- Carries one rotor of a folding quadcopter and one of its ground contacts. Datum: pivot axis; u along the arm, v toward the folded body, z up. The ground is at z -29.8.
- Pivot: 6 mm upright pin; the space for the root is z 2.3 to 9.65. Body walls stop the arm at 0° and 115°.
- Motor at (75, -3.5), seat z 5.4: base 15.6 across, three M1.6 on a 10 mm circle. Its 18.4 mm bell turns from z 9 up.
- A plunger 3 x 3.8 slides toward the pin at z 5.35, 11° off the arm toward -v; its 28 N spring ends 15 mm from the axis.
- Five wires run from motor and light past the pivot into the body.
- Light board 14 x 6.4 at u 41, shining through a window 8.4 long in the lower outer edge.
- A cover 1.1 mm thick closes the arm from below, from the hub to the motor's end, and keeps the plunger and spring in. Two 1.4 x 5 tapping screws hold it, at (23.5, -4.2) and (57, -4.2).
- Loads: 1.5 N up at the motor, or 6 N up at the ground.
- 100,000 a year; moulds without slides preferred.

All that goes inside this arm can be laid in from below, so I make it a channel open on that side, moulded in ABS in a two-plate tool. The beam is 9.2 mm wide and 9.5 deep with 1.1 mm walls. The pin's bore, the plunger's guide, the spring's seat and the light's notch all open downward, so no slide is needed.

The hub is 7.2 mm high, which leaves 0.15 mm of end play in its space. Beside it a slot of 150° lets the wires out. That is wider than the 115° swing, so its ends need not drag them round.

At the far end a cup, 19.6 mm across, has a floor 1.6 mm thick for the motor screws and a step 1 mm deep that centres the base. Its rim ends at z 7.8, 1.2 mm below the bell.

The leg grows from the cup's outer end and tapers from 3.4 x 8.1 to 1.9 x 5.4 mm. Its root is cored to avoid a sink. A landing puts 6 x 83 = 500 N·mm on the hub, which needs a test.

The part in CadQuery (millimetres):

```python
"""Front arm left."""

import math
import cadquery as cq

SIDES = (-1, 1)  # left, right
WALL, DRAFT, PLAY = 1.1, 1, 0.1
COVE = 0.55
SHUT_OFF = 3.5
SCREW_HIGH, SCREW_PILOT, SCREW_BOSS = 1.16, 1.1, 3.2
MOTOR_CLEAR = 1.8
SEAT = 1
THIN_BOARD = 0.8
LEG_LONG, LENGTH, ROOT, TOP, STEP, RAMP, BEVEL, LIGHT = 29.8, 75, 2.3, 9.5, 13.8, (14, 19.8), 0.55, 41
ROOT_R, ROOT_ROOM = 5.75, 5.2
BEAM_V, BEAM_HALF, NECK_V, NECK = -3.5, 4.6, -6.1, [(3, ROOT_R), (13, 1.9), (16, 1.1)]
CUP_D, CUP_HIGH, CUP_FLOOR, Z_MOTOR = 19.6, 7.8, 3.8, 5.4
CUP_PILOT, SHAFT_HOLE = 1, 4  # a step centres the motor's base
MOTOR_TURN, MOTOR_LEADS = -45, 5.5  # its screws clear the leg; its leads leave opposite the first screw, at this radius
COVER = WALL
COVER_SCREWS = (23.5, 57)
COVER_V = -4.2
LIGHT_LONG, LIGHT_HIGH, LIGHT_UNDER, LIGHT_TAPER = 8.4, 4.3, 4, 6
LIGHT_BOARD = (14, 6.4)
Z_LIGHT_BOARD = 5.2
WIRE_SLOT = (52, 202)  # in the root's wall, degrees from the arm: the wires leave at 80 folded and 185 open
LEG_TOP, LEG_TIP = (5.7, 9.1, -4.1, 4), (6.9, 8.8, -3.8, 1.6)  # from the motor's axis: u from, u to, v from, v to
LEG_POCKET = (6.8, 8.1, -2.2, 2.1)  # cores out the leg's root from above
PIN_D = 6
HINGE_HUB = 8.1
HUB_END = 3.2
BEARING_PLAY = 0.15
DETENT_TURN = -11
DETENT_Z = 3.05
PLUNGER_W = 3
PLUNGER_BACK = 7
PLUNGER_ROD = 2
GUIDE_END = 5.6
TAIL_GUIDE = 2
SPRING_FITTED = 8
BASE_D = 15.6
MOTOR_PCD = 10


def slope(degrees):
    return math.tan(math.radians(degrees))


def turned(point, degrees):
    c, s = math.cos(math.radians(degrees)), math.sin(math.radians(degrees))
    return (point[0] * c - point[1] * s, point[0] * s + point[1] * c, *point[2:])


def rect(x0, x1, y0, y1, r=0):
    return [(x0, y0, r), (x1, y0, r), (x1, y1, r), (x0, y1, r)]


def flipped(corners, side):
    return [(x, side * y, *r) for x, y, *r in corners]


def grown(corners, by):
    """The outline moved outward by one distance."""
    n = len(corners)
    points = [cq.Vector(*c[:2]) for c in corners]
    hand = math.copysign(1, sum(a.cross(b).z for a, b in zip(points, points[1:] + points[:1])))
    out = []
    for k, corner in enumerate(corners):
        a, b = (points[k] - points[k - 1]).normalized(), (points[(k + 1) % n] - points[k]).normalized()
        turn = a.cross(b).z
        moved = points[k] + (a - b) * (by * hand / turn)
        radius = corner[2] if len(corner) > 2 else 0
        out.append((moved.x, moved.y, radius and max(radius + math.copysign(1, turn * hand) * by, 0.2)))
    return out


def outline(corners, z):
    """A wire at height z through corners (x, y) or (x, y, radius)."""
    points, ends = [cq.Vector(*c[:2], z) for c in corners], []
    for k, corner in enumerate(corners):
        p, radius = points[k], corner[2] if len(corner) > 2 else 0
        a, b = (points[k - 1] - p).normalized(), (points[(k + 1) % len(points)] - p).normalized()
        half = math.acos(a.dot(b)) / 2
        ends.append((p + a * (radius / math.tan(half)), p + (a + b).normalized() * (radius / math.sin(half) - radius), p + b * (radius / math.tan(half))))
    edges = []
    for (start, middle, end), following in zip(ends, ends[1:] + ends[:1]):
        if (end - start).Length > 1e-6:
            edges.append(cq.Edge.makeThreePointArc(start, middle, end))
        edges.append(cq.Edge.makeLine(end, following[0]))
    return cq.Wire.assembleEdges(edges)


def tiers(levels):
    """Straight flanks from outline to outline; levels are (height, corners)."""
    return cq.Workplane(obj=cq.Solid.makeLoft([outline(corners, z) for z, corners in levels], True))


def pad(corners, z0, z1, draft=DRAFT):
    """An outline extruded from z0 to z1, drawing in by its draft."""
    return tiers([(z0, corners), (z1, grown(corners, -(z1 - z0) * slope(draft)))])


def peg(place, d, z0, z1, draft=DRAFT):
    """A round boss or hole, d across at z0, drawing in toward z1."""
    high = z1 - z0
    return cq.Workplane(obj=cq.Solid.makeCone(d / 2, d / 2 - high * slope(draft), high, cq.Vector(*place, z0), cq.Vector(0, 0, 1)))


def sector(r0, r1, a0, a1):
    """Corners of a ring's sector, for a cutter."""
    steps = [a0 + (a1 - a0) * k / 4 for k in range(5)]
    return [turned((r1, 0), a) for a in steps] + [turned((r0, 0), a) for a in reversed(steps)]


MIDDLE = (0, 0)
MOTOR_AXIS = (LENGTH, BEAM_V)


def arm_plan(wall=0):
    outer, inner, end = BEAM_V - BEAM_HALF, BEAM_V + BEAM_HALF, LENGTH - 4
    corners = [(-ROOT_R, -ROOT_R, ROOT_R - 0.1), (STEP, NECK_V, 0), (STEP + 2, outer, 0), (end, outer, 0), (end, inner, 0),
               (NECK[2][0], inner, 0), (*NECK[1], 0), (*NECK[0], 3), (-ROOT_R, ROOT_R, ROOT_R - 0.1)]
    return grown(corners, -wall)


def detent(corners):
    """Corners along the plunger's line, in the arm's plan."""
    return [turned(c, DETENT_TURN) for c in corners]


def light_taper(z, v0, v1, play=0):
    """A level of the light's window, which narrows upward, or with play of its notch."""
    half = LIGHT_LONG / 2 + play - (z - COVER) * slope(LIGHT_TAPER)
    return z, rect(LIGHT - half, LIGHT + half, v0, v1)


def in_cup(corners):
    """Corners about the motor's axis, in the arm's plan."""
    return [(LENGTH + u, BEAM_V + v, *r) for u, v, *r in corners]


def back_edges(body, wall=0):
    """The two long edges of a beam's back."""
    return body.edges().filter(
        lambda e: min(e.startPoint().z, e.endPoint().z) > TOP - wall - 0.01
        and abs(e.tangentAt(0.5).x) > 0.99
        and e.Center().x > NECK[2][0]
    )


def arm_notches():
    """What is open to the underside in an arm: the light's window, the wires' slot round the hub, and the hub's bore."""
    outer = BEAM_V - BEAM_HALF
    return (
        pad(sector(2, ROOT_R + 1.5, *WIRE_SLOT), ROOT - 1, ROOT + ROOT_ROOM, SHUT_OFF)
        .cut(peg(MIDDLE, HINGE_HUB, ROOT - 1, TOP, -DRAFT / 2))
        .union(peg(MIDDLE, PIN_D + BEARING_PLAY, ROOT, TOP, DRAFT / 2))
        .union(peg(MIDDLE, PIN_D + BEARING_PLAY + 0.6, ROOT, ROOT + 0.35, 45))
        .union(tiers([light_taper(z, outer - 1 + z * slope(SHUT_OFF), outer + LIGHT_UNDER, PLAY) for z in (-0.5, LIGHT_HIGH + PLAY)]))
    )


def arm_room():
    """The channel under an arm and the hollow under its motor."""
    hollow = peg(MOTOR_AXIS, CUP_D - 2 * WALL, 0, CUP_FLOOR).faces(">Z").edges().fillet(COVE)
    room = back_edges(pad(arm_plan(WALL), 0, TOP - WALL), WALL).fillet(COVE)
    pivot = cq.Workplane("XY").box(PLUNGER_BACK + 10, 18, 12, centered=False).translate((-8, -9, ROOT + ROOT_ROOM))
    return (
        room.cut(pivot)  # thicker round the pivot
        .cut(peg(MOTOR_AXIS, CUP_D + 4.2, CUP_FLOOR, 20, -DRAFT))
        .union(hollow)
    )


# An arm as on the front left: a channel, open below, from the pivot ring to the motor cup, which in front carries the leg.
z_boss = SCREW_HIGH + PLAY + SEAT  # where the cover's bosses meet the arm's
z_detent, guide, tail, seat = ROOT + COVER + 0.05, PLUNGER_W / 2 + PLAY, PLUNGER_ROD / 2 + PLAY, PLUNGER_BACK + SPRING_FITTED
board_u, board_v = LIGHT_BOARD[0] / 2 + PLAY, BEAM_HALF - WALL - 1.2

cup = peg(MOTOR_AXIS, CUP_D, 0, CUP_HIGH).faces(">Z").edges().chamfer(0.3)

ramp = (
    cq.Workplane("XZ")
    .polyline([(-40, 0), (RAMP[1], 0), (RAMP[0], ROOT), (-40, ROOT)])
    .close()
    .extrude(60, both=True)
)
shell = back_edges(pad(arm_plan(), 0, TOP).cut(ramp)).chamfer(BEVEL)
shell = (
    shell.cut(peg(MOTOR_AXIS, CUP_D - 1, CUP_HIGH - 0.3, TOP + 1, -30))  # the beam slopes down to the cup's rim
    .union(cup)
    .cut(peg(MOTOR_AXIS, CUP_D - 2 * WALL - 0.5, Z_MOTOR + CUP_PILOT, TOP, -DRAFT))
    .cut(peg(MOTOR_AXIS, BASE_D + PLAY, Z_MOTOR, Z_MOTOR + CUP_PILOT, -5))
)

# the room, less its bosses and ribs
room = arm_room()
for u in COVER_SCREWS:
    room = room.cut(peg((u, COVER_V), SCREW_BOSS, z_boss, TOP, -DRAFT / 2))
    room = room.cut(pad(rect(u - 0.5, u + 0.5, BEAM_V - BEAM_HALF, COVER_V), z_boss, TOP, -DRAFT / 2))
room = (
    room.cut(peg(MIDDLE, HINGE_HUB, ROOT - 1, TOP, -DRAFT / 2))
    # joins the hub to the outer wall, which meets the open stop
    .cut(pad([(0, 0), (HUB_END, 0), (HUB_END, -ROOT_R - 1), (-ROOT_R - 1, -ROOT_R - 1), turned((ROOT_R + 1, 0), WIRE_SLOT[1] - 5)],
             0, TOP, -DRAFT / 2))
    # the plunger's front guide
    .cut(pad(detent(rect(2, GUIDE_END, -guide - 1, guide + 1)), z_detent, TOP, -DRAFT / 2))
    # the spring's seat
    .cut(pad(detent(rect(seat, seat + TAIL_GUIDE + 1, -tail - 1, tail + 0.9)), z_detent + 0.3, TOP, -DRAFT / 2))
    .cut(pad(detent(rect(seat, seat + WALL, -ROOT_R, 0)), z_detent + 0.3, TOP, -DRAFT / 2))
    .union(pad(detent(rect(2, GUIDE_END + 1, -guide, guide)), 0, ROOT + ROOT_ROOM, DRAFT / 2))
    .union(pad(detent(rect(seat - 1, seat + TAIL_GUIDE, -tail, tail)), z_detent, ROOT + DETENT_Z + tail, DRAFT / 2))
)
for side in SIDES:  # ledges that the cover lies on
    ledge = in_cup(flipped(rect(-0.5, 0.5, CUP_D / 2 - WALL - 1.2, CUP_D / 2), side))
    room = room.cut(pad(ledge, COVER + 0.05, TOP, -DRAFT / 2))
# the leg's root ties it to the cup's wall and floor
room = room.cut(pad(in_cup(rect(LEG_TOP[0], CUP_D, *LEG_TOP[2:], 0.8)), 0, TOP, -DRAFT / 2))
for way in SIDES:  # seats for the light board's corners
    for side in SIDES:
        v0, v1 = sorted((BEAM_V + side * board_v, BEAM_V + side * BEAM_HALF))
        u0, u1 = sorted((LIGHT + way * (board_u - 1.2), LIGHT + way * (board_u + 1)))
        room = room.cut(pad(rect(u0, u1, v0, v1), Z_LIGHT_BOARD, TOP, -DRAFT / 2))
room = room.union(
    pad(rect(LIGHT - board_u, LIGHT + board_u, BEAM_V - LIGHT_BOARD[1] / 2 - PLAY, BEAM_V + LIGHT_BOARD[1] / 2 + PLAY),
        0, Z_LIGHT_BOARD + THIN_BOARD, DRAFT / 2)
)

shell = (
    shell.cut(room)
    .union(tiers([(-LEG_LONG, in_cup(rect(*LEG_TIP, 0.6))), (0, in_cup(rect(*LEG_TOP, 0.8)))]))
    .cut(pad(in_cup(rect(*LEG_POCKET, 0.4)), COVER, Z_MOTOR + CUP_PILOT, -DRAFT / 2))
    .cut(arm_notches())
)
for u in COVER_SCREWS:
    shell = shell.cut(peg((u, COVER_V), SCREW_PILOT, z_boss, TOP - WALL, DRAFT / 2))

# motor screws, shaft end and phase wires
floor = cq.Plane(origin=(*MOTOR_AXIS, CUP_FLOOR), xDir=(*turned((1, 0), MOTOR_TURN), 0), normal=(0, 0, 1))
thick = Z_MOTOR - CUP_FLOOR
screws = cq.Workplane(floor).polarArray(MOTOR_PCD / 2, 0, 360, 3).circle(MOTOR_CLEAR / 2).extrude(thick)
shaft = cq.Workplane(floor).circle(SHAFT_HOLE / 2).extrude(thick)
leads = cq.Workplane(floor).center(-MOTOR_LEADS - 0.2, 0).rect(3.8, 3.8).extrude(thick).edges("|Z").fillet(1)

result = shell.cut(screws).cut(shaft).cut(leads)
```
